A servo motor on a robot's forearm drives a timing belt. Its shaft ends in a bore, so a stub shaft has to carry the pulley. Distances run outward from the motor shaft's end face.

- Motor shaft: 30 mm outside; bore 15 mm, 26 deep, keyway 5 wide to DIN 6885-1.
- Pulley: bore 15 mm with the same keyway, 25 long in all. It must sit from 14 to 39 mm, to line up with the belt; its hub is 22 mm across.
- Belt: 270 N in each strand, acting at 27.5 mm.
- Torque up to 14 N m, reversing, at 3,025 rpm.
- Dry, inside a closed housing.
- The pulley must come off for service.
- 300 a year.

The stub must put the pulley in line with its belt and stand 540 N of side pull. It is turned from 42CrMo4 bar.

- A collar 22 mm across and 14 long rests on the motor shaft's end, and the pulley's hub rests on the collar. No shims are needed.
- The motor end is 14.97 mm across and 24 long. That leaves 0.03 mm for retaining compound and 2 mm at the bottom of the bore.
- The pulley's seat is 15 mm. A circlip in a 14.3 mm groove holds the pulley at 39 mm, and comes off for service.
- At the bore's mouth the belt bends the shaft with 540 × 27.5 = 14.9 N m, or 45 MPa. The keyway stops 4 mm short of the mouth, so the section there is fully round.
- The motor's key, 5 × 5 × 16, carries 14 N m with about 85 MPa on its flank. The pulley's key is 22 long.

CAD program (build123d, mm):

```python
"""Stub shaft for the motor of the robot's axis 5 (A5). The motor shaft's end face is at z = 83, and z runs outward."""

import math
from typing import NamedTuple
from build123d import *

SMALL_KEY = (5, 5, 16, 3)
PULLEY_KEY = (5, 5, 22, 3)
MIDDLE_KEY, OUTER_KEY = (8, 5, 22, 2), (12, 6, 28, 3)  # thin keys to ISO 2491 A, for larger bores; this shaft has none
HUB_KEYS = {15: SMALL_KEY, 25: MIDDLE_KEY, 28: MIDDLE_KEY, 40: OUTER_KEY}  # by bore
CIRCLIP = {15: (14.3, 1, 1.3), 25: (23.9, 1.2, 1.3), 28: (26.6, 1.5, 1.6), 40: (37.5, 1.75, 2)}  # DIN 471: groove diameter, ring, groove width
LEAD = 0.5
BOND = 0.03  # play of a keyed shaft that slides into a bought unit with retaining compound
NOSE_ANGLE = 20


class Motor(NamedTuple):
    flange: float
    spigot: float
    circle: float
    screw: int
    body: float
    length: float
    stator: float
    rotor: float
    stack: float
    shaft: float
    socket: float
    socket_depth: float
    nose: float
    key: tuple


WRIST_MOTOR = Motor(flange=130, spigot=110, circle=145, screw=8, body=118, length=270, stator=102, rotor=64, stack=110, shaft=30, socket=15, socket_depth=26, nose=8, key=SMALL_KEY)
PULLEY_WIDE = 23
FOREARM_BACK = 185
MOTOR_PLATE = 22
CARTRIDGE_END = 97
PULLEY_AT = 99
INNER_SHAFT = 15
A5_BELT = 160
X = Vector(1, 0, 0)
Z = Vector(0, 0, 1)


def frame(origin, z=Z, x=X):
    return Plane(origin, x_dir=x, z_dir=z).location


def top(z):
    return Pos(0, 0, z)


def turn(angle):
    return Rot(0, 0, angle)


def polar(radius, angle, about=(0, 0)):
    return about[0] + radius * math.cos(math.radians(angle)), about[1] + radius * math.sin(math.radians(angle))


def outline(corners):
    """A sketch through corners (x, y), or (x, y, radius) where they are rounded."""
    with BuildSketch() as sketch:
        Polygon(*[c[:2] for c in corners], align=None)
        for corner in corners:
            if len(corner) == 3:
                fillet(sketch.vertices().sort_by_distance((*corner[:2], 0))[0], corner[2])
    return sketch.sketch


def disc(d, at=(0, 0)):
    with BuildSketch() as sketch:
        with Locations(at):
            Circle(d / 2)
    return sketch.sketch


def prism(sketch, place, z0, z1):
    with BuildPart() as part:
        extrude(place * top(z0) * sketch, z1 - z0, dir=place.z_axis.direction)
    return part.part


def spun(profile, place=Location()):
    """A body of revolution about z, through corners (radius, z) or (radius, z, fillet)."""
    with BuildPart() as part:
        revolve(Plane.XZ * outline(profile), Axis.Z)
    return place * part.part


def stepped(start, steps, way, lead_in, nose=()):
    """Corners (radius, z) of diameters [(d, up to z), ...] with a lead-in (depth, length) on each edge that stands out; way is 1 outside and -1 in a bore."""
    points, z0 = [], start
    for k, (d, z1) in enumerate(steps):
        for j, z, inward in ((k - 1, z0, 1), (k + 1, z1, -1)):
            rise = way * (d - steps[j][0]) / 2 if 0 <= j < len(steps) else math.inf
            deep, long = nose[1:] if nose and nose[0] == z else lead_in
            points += [(d / 2 - way * deep, z), (d / 2, z + inward * long)][::inward] if d and long and rise > deep else [(d / 2, z)]
        z0 = z1
    return points


def seal_nose(z, deep):
    """The cone that opens a seal's lip, on the edge at z."""
    return z, deep, deep / math.tan(math.radians(NOSE_ANGLE))


class Turned(NamedTuple):
    """A turned blank about z: steps (d, up to z) outside and inside, and grooves (d, from z, width) outside and in the bore; a ramp (depth, length) is a lead-in for a seal on every edge, a nose on one."""
    start: float
    outside: list
    inside: list = ()
    grooves: list = ()
    lead: float = LEAD
    bore_grooves: list = ()
    ramp: tuple = ()
    bore_ramp: tuple = ()
    nose: tuple = ()

    def contours(self):
        outer, inner = (ramp or (self.lead, self.lead) for ramp in (self.ramp, self.bore_ramp))
        return stepped(self.start, self.outside, 1, outer, self.nose), stepped(self.start, self.inside or [(0, self.outside[-1][1])], -1, inner)

    def solid(self):
        outer, inner = self.contours()
        with BuildPart() as part:
            add(spun(outer + inner[::-1]))
            for d, z, wide in self.grooves:
                add(spun([(d / 2, z), (d, z), (d, z + wide), (d / 2, z + wide)]), mode=Mode.SUBTRACT)
            for d, z, wide in self.bore_grooves:
                add(prism(disc(d), top(z), 0, wide), mode=Mode.SUBTRACT)
        return part.part


class Keyway(NamedTuple):
    on: Location
    key: tuple

    def cutters(self):
        wide, _, long, deep = self.key
        with BuildSketch() as slot:
            SlotOverall(long, wide)
        return [prism(slot.sketch, self.on, -deep, 1)]


def machine(features):
    """Cuts the features out of the part that is being built."""
    if features:
        add([cutter for feature in features for cutter in feature.cutters()], mode=Mode.SUBTRACT)


def keyway(d, z, key=SMALL_KEY):
    """A keyway toward +x in a shaft along z."""
    return Keyway(frame((d / 2, 0, z), X, Z), key)


def clip_groove(d, z, way=1):
    """The groove for a circlip that holds a face at z."""
    groove, _, wide = CIRCLIP[d]
    return groove, z if way > 0 else z - wide, wide


def gear(teeth, module, backlash=0.12):
    """Involute teeth of 20 degrees, with a tooth on +x."""
    pitch = teeth * module / 2
    base, tip, root = pitch * math.cos(math.radians(20)), pitch + module, pitch - 1.25 * module
    involute = lambda r: math.degrees(math.tan(a := math.acos(min(base / r, 1))) - a)
    half = lambda r: 90 / teeth - math.degrees(backlash / 2 / pitch) + involute(pitch) - involute(r)
    foot = max(base, root)
    radii = (foot, (foot + tip) / 2, tip)
    with BuildLine() as tooth:
        for side in (-1, 1):
            ThreePointArc(*[polar(r, side * half(r)) for r in radii])
            if foot > root:
                Line(polar(root, side * half(foot)), polar(foot, side * half(foot)))
        ThreePointArc(*[polar(tip, side * half(tip)) for side in (-1, 0, 1)])
        Line(polar(root, half(foot)), polar(root, 360 / teeth - half(foot)))
    with BuildSketch() as sketch:
        make_face([turn(360 * k / teeth) * edge for k in range(teeth) for edge in tooth.edges()])
    return sketch.sketch


def turned(blank, cuts=(), teeth=None):
    """A turned blank with its milled features, and its teeth (count, module, from z, to z)."""
    with BuildPart() as part:
        add(blank.solid())
        machine(cuts)
        if teeth:
            count, module, z0, z1 = teeth
            add(prism(disc(module * (count + 6)), top(0), z0, z1) - prism(gear(count, module), top(0), z0, z1), mode=Mode.SUBTRACT)
    return part.part


PULLEY_END = PULLEY_AT + PULLEY_WIDE
PULLEY_KEY_AT = (CARTRIDGE_END + PULLEY_END) / 2


def pulley_shaft(start, steps, key_d, key_at, sealed=False):
    """The given steps, and then a keyed seat for a pulley, with a circlip's groove."""
    end = PULLEY_END + (5.5 if sealed else 3)
    return (Turned(start, [*steps, (INNER_SHAFT, end)], grooves=[clip_groove(INNER_SHAFT, PULLEY_END)], nose=seal_nose(end, 1) if sealed else ()),
            [keyway(key_d, key_at, HUB_KEYS[key_d]), keyway(INNER_SHAFT, PULLEY_KEY_AT, PULLEY_KEY)])


def motor_shaft(belt):
    shoulder = PULLEY_END - (FOREARM_BACK + MOTOR_PLATE - WRIST_MOTOR.nose - belt)
    return pulley_shaft(shoulder - 24, [(WRIST_MOTOR.socket - BOND, shoulder), (22, CARTRIDGE_END)], WRIST_MOTOR.socket, shoulder - 12)


A5_MOTOR_SHAFT = motor_shaft(A5_BELT)

result = turned(*A5_MOTOR_SHAFT)
```
